For transport, an automated vehicle hangs from four bolt-on lifting eyes. Each eye's upper screw needs something solid behind the outer sheet, and this part provides it.

- It stands between a steel tray and a steel top plate, 94 mm apart, and can be welded to both.
- The screw is M8, horizontal, 50 mm above the tray. It reaches up to 14 mm behind the part's outer face.
- The eye's base is 42 mm wide and its hinge bar 72 mm. A safety scanner looks past this place just above the tray, so the part should not be wider than the eye.
- Worst lift: two eyes carry everything, 1.3 kN upward at each. Slings at 45° add the same pull inward. Assume this screw takes it all.
- 600 are needed each year.

A length of 40 × 15 flat bar does the job with one saw cut and one tapped hole. It is S235, because it is welded to tray and top plate.

The 15 mm thickness comes from the screw: its 14 mm of reach ends inside the metal, and every turn finds thread. A nut on thin sheet would need a hand behind it.

The inward pull bends the bar between its two welded ends: 1,300 × 50 × 44 / 94 = 30 N m. Across the hole, 32 × 15² / 6 = 1,200 mm³ is left, which gives 25 MPa.

At 40 mm wide it hides behind the eye's 72 mm hinge bar and costs the scanner no extra view.

The part in FreeCAD (millimetres):

```python
"""Eye lug."""

import FreeCAD as App
import Part
from FreeCAD import Vector

Y = Vector(0, 1, 0)
PLATE = 5
TRAY_Z = 96
TOP_Z = 195
UNDER_TOP = TOP_Z - PLATE
EYE_Z = 108
EYE_HOLES = (-32, 38)
LUG_W, LUG_T = 40, 15

lug = Part.makeBox(LUG_W, LUG_T, UNDER_TOP - TRAY_Z, Vector(-LUG_W / 2, -LUG_T / 2, 0))
hole = Part.makeCylinder(8 / 2, 2 * LUG_T, Vector(0, -LUG_T, EYE_Z + EYE_HOLES[1] - TRAY_Z), Y)

result = lug.cut(hole)
Part.show(result)
```
